The front bearing of a coil winder's spindle, a 6005 of 47 mm outside diameter, sits flush with the end face of its 68 mm housing and against a circlip behind it; design the cover that keeps it there when bobbins are pulled off outward by hand, and that keeps wire ends and enamel dust out. Measured outward from that end face, the spindle has a shoulder 30 mm in diameter and 5 mm long, turning at up to 6,000 rpm with only 0.6 N m to drive it, and the housing offers four M4 threads, 13 mm deep, on a 56.5 mm circle. Only the bearing's outer ring may be touched, and 500 covers are needed a year.

The cover has to hold a still ring and seal a turning one. I turn it from 6061 as a disc of 68 mm, the housing's own diameter, 5 mm thick, and anodise it.

A recess 41 mm wide and 1 mm deep keeps it off the inner ring, so it presses only on the outer 3 mm of the bearing's face.

The bore is 30.6 mm round the 30 mm shoulder. That leaves a gap of 0.3 mm, 4 mm long, which hinders dust and wire ends without rubbing. A lip seal would rub at π × 0.03 × 100 = 9.4 m/s and take part of the 0.6 N m.

Such a gap needs a centred cap. The four M4 screws are countersunk, so their cones centre it on the housing's threads, and no heads stand out where loose wire could catch.

CAD program (build123d, mm):

```python
"""Bearing cap."""

from math import cos, radians, sin
from build123d import *

def polar(r, angle, about=(0, 0)):
    return about[0] + r * cos(radians(angle)), about[1] + r * sin(radians(angle))


def circle_of(d, count, start=45, about=(0, 0)):
    return [polar(d / 2, start + k * 360 / count, about) for k in range(count)]


CLEAR = {3: 3.4, 4: 4.5, 5: 5.5, 6: 6.6, 8: 9}
SUNK_HEAD = {4: (8.96, 2.5), 6: (13.44, 4)}  # across, key
HOUSING_D = 68
CAP_HOLES = circle_of(56.5, 4, 0)
CAP_T = 5
SHOULDER_D = 30


def seat(origin, normal, x_dir=None):
    return Plane(origin=origin, z_dir=normal, x_dir=x_dir or ((0, 1, 0) if normal[0] else (1, 0, 0))).location


def up(z, at=(0, 0)):
    return Location((*at, z))


def down(z, at=(0, 0)):
    return seat((*at, z), (0, 0, -1))


def turned(*steps, bore=0, start=0):
    """Half section about z: each step is (diameter, length), or (diameter, diameter, length) for a cone."""
    line, z = [(bore / 2, start)], start
    for *d, length in steps:
        line += [(d[0] / 2, z), (d[-1] / 2, z + length)]
        z += length
    with BuildSketch(Plane.XZ) as section:
        Polygon(*dict.fromkeys([*line, (bore / 2, z)]), align=None)
    return section.sketch


def drill(places, d, depth):
    """Holes that go in against the z of each place."""
    with Locations(*places):
        Cylinder(d / 2, depth, align=(Align.CENTER, Align.CENTER, Align.MAX), mode=Mode.SUBTRACT)


def sink(places, d):
    with Locations(*places):
        CounterSinkHole(CLEAR[d] / 2, SUNK_HEAD[d][0] / 2, counter_sink_angle=90)


with BuildPart() as cap:
    revolve(turned((HOUSING_D, CAP_T - 0.5), (HOUSING_D, HOUSING_D - 1, 0.5), bore=SHOULDER_D + 0.6))
    drill([down(0)], 41, 1)
    sink([up(CAP_T, p) for p in CAP_HOLES], 4)

result = cap.part
```
